A work table travels front to back above a fixed dust cover, while its saddle runs underneath. Two of these parts, one on each side of the cover, join saddle and table.

Requirements, measured from the saddle's centre and top face:
- Saddle: 180 mm long, with M4 threads in two rows at x = ±70, y = -70, -30, 30 and 70.
- Table: 8 mm thick, with countersunk M4 holes directly above those threads.
- Cover: its sides are at x = ±62, and its crown is 16.2 mm above the saddle. Nothing may touch it.
- Load: up to 80 N down, which can all fall on one side, and 17 N along the travel from starting and stopping.
- The table must sit flat and parallel to the saddle.
- 1,200 a year, in a dusty room.

This is a spacer that has to slip past the cover, so two clearances size it. At 18 mm high it holds the table 1.8 mm above the crown. At 8 mm thick, centred on the screw row, its inner face stands 4 mm from the cover's side.

The load is trivial: 80 N on a bar 180 mm long. What counts is equal height on both sides, so I mill it from 6061 plate. The bar runs the saddle's full length, which supports the table all along and resists the fore-and-aft push.

Four 4.5 mm holes go straight through. Long M4 screws dropped in from the table clamp table, cheek and saddle in one go, so the cheek needs no threads of its own. The holes leave 1.75 mm of wall on each side, enough because the bar is only squeezed. Anodising keeps the bare metal from marking.

The model, in build123d:

```python
"""Table cheek. Here x = 0 is its screw row, at x = 70 or -70 from the saddle's centre; y and z are measured as in the brief."""

import math
from functools import cache
from build123d import *

DOWN = (0, 0, -1)
CUT = Mode.SUBTRACT


def both(size, about=0):
    return (about - size, about + size)


def grid(*axes):
    """Every point that the x, y and z values give; each is one number or several."""
    xs, ys, zs = (a if isinstance(a, tuple) else (a,) for a in axes)
    return [(x, y, z) for x in xs for y in ys for z in zs]


CLEAR = {3: 3.4, 4: 4.5, 5: 5.5, 6: 6.6, 8: 9, 10: 11}
SADDLE_HALF = 90
CHEEK_H = 18
CHEEK_SCREW_Y = (-70, -30, 30, 70)


def at(point, way):
    return Plane(point, z_dir=way).location


def block(xs, ys, zs, mode=Mode.ADD):
    """A box between two values of x, y and z."""
    with Locations((sum(xs) / 2, sum(ys) / 2, sum(zs) / 2)):
        Box(*(abs(b - a) for a, b in (xs, ys, zs)), mode=mode)


def sketch(plane, corners):
    """A closed outline through corners (u, v) or (u, v, radius)."""
    with BuildSketch(plane) as outline:
        Polygon(*(c[:2] for c in corners), align=None)
        for r in sorted({c[2] for c in corners if len(c) > 2 and c[2]}):
            fillet([v for v in outline.vertices() if any(c[2:] == (r,) and math.dist(c[:2], (v.X, v.Y)) < 1e-4 for c in corners)], r)
    return outline.sketch


@cache
def spun(*profile):
    with BuildPart() as round_part:
        revolve(sketch(Plane.XZ, list(dict.fromkeys([(0, profile[0][1]), *((d / 2, z) for d, z in profile), (0, profile[-1][1])]))), Axis.Z)
    return round_part.part


def turned(points, way, *profile, mode=Mode.ADD):
    """A profile of (diameter, height) revolved about the way through each point."""
    with Locations(*(at(p, way) for p in points)):
        add(spun(*profile), mode=mode)


def rod(points, way, d, span, mode=Mode.ADD):
    turned(points, way, (d, span[0]), (d, span[1]), mode=mode)


def drill(points, way, d, depth):
    """Holes into a face that looks along the way."""
    rod(points, way, d, (-depth, 0), CUT)


with BuildPart() as cheek:
    block(both(4), both(SADDLE_HALF), (0, CHEEK_H))
    drill(grid(0, CHEEK_SCREW_Y, 0), DOWN, CLEAR[4], CHEEK_H)

result = cheek.part
```
